- A sprung wheel arm of a floor-scrubbing robot swings on this part.
- Datum: the outer face of the bracket's outer ear.
- Two ears, each 3.5 thick, have reamed 8 mm bores in line; the outer faces are 34.9 apart.
- Between them sits the arm, with two plain polymer bushes of 8.04 bore. Each bush carries over 5.5 mm, and its middle is 4.75 from the middle of the nearest ear.
- The arm swings 5° up and 10.5° down.
- Worst load: about 500 N at each ear, from half the laden robot's weight, peak drive and the wheel's sideways offset.
- It goes in from the wheel's side, where 7 mm of radius is free round the axis. A standard 7 mm E-clip to DIN 6799, 0.9 thick, holds the far end.
- Splashed with dirty water; it must come out for service.
- 6,000 a year

At 500 N and a lever of 4.75 mm the pin bends with 2,380 Nmm. A shank of 7.95 mm has a section modulus of 49 mm³, so the stress is 48 MPa, far below the yield of stainless 304. The bores set the diameter, not strength.

The steel must not rust in the bushes. Heading it from wire forms head and shank without turning each pin from bar, and only the clip's groove is turned in afterwards. Rolling the groove would raise its edges, which have just 0.025 mm a side to pass through the ears.

The shank is 0.05 mm under the ears' bores, so it slides in by hand. The head, 12 mm across and 2 mm thick, stays within the free radius.

The groove is 7 mm across and 1 mm wide. It starts 35.35 mm from the head, which leaves the clip about half a millimetre of end play on the 34.9 mm bracket. A 0.6 mm chamfer on the end leads the pin through bushes and ears.

CAD program (CadQuery, mm):

```python
"""Pivot pin."""

import cadquery as cq

ARM_BAR = 25.4
PIVOT_HALF = ARM_BAR / 2 + 1.25
PIVOT_EAR = 3.5
PIN_D = 8
CLIP_D = 7
CLIP_T = 0.9
PIN_PLAY = 0.5


def pin_section(grip):
    """A headed pin with a DIN 6799 groove; z = 0 lies under the head."""
    r, groove, end = PIN_D / 2 - 0.025, 0.05 - grip - PIN_PLAY, -grip - 3.4
    return [
        (0, 2),
        (5.5, 2),
        (6, 1.5),
        (6, 0),
        (r, 0),
        (r, groove),
        (CLIP_D / 2, groove),
        (CLIP_D / 2, groove - CLIP_T - 0.1),
        (r, groove - CLIP_T - 0.1),
        (r, end + 0.6),
        (r - 0.6, end),
        (0, end),
    ]


section = pin_section(2 * (PIVOT_HALF + PIVOT_EAR))

result = cq.Workplane("XZ").polyline(section).close().revolve(360, (0, 0, 0), (0, 1, 0))
```
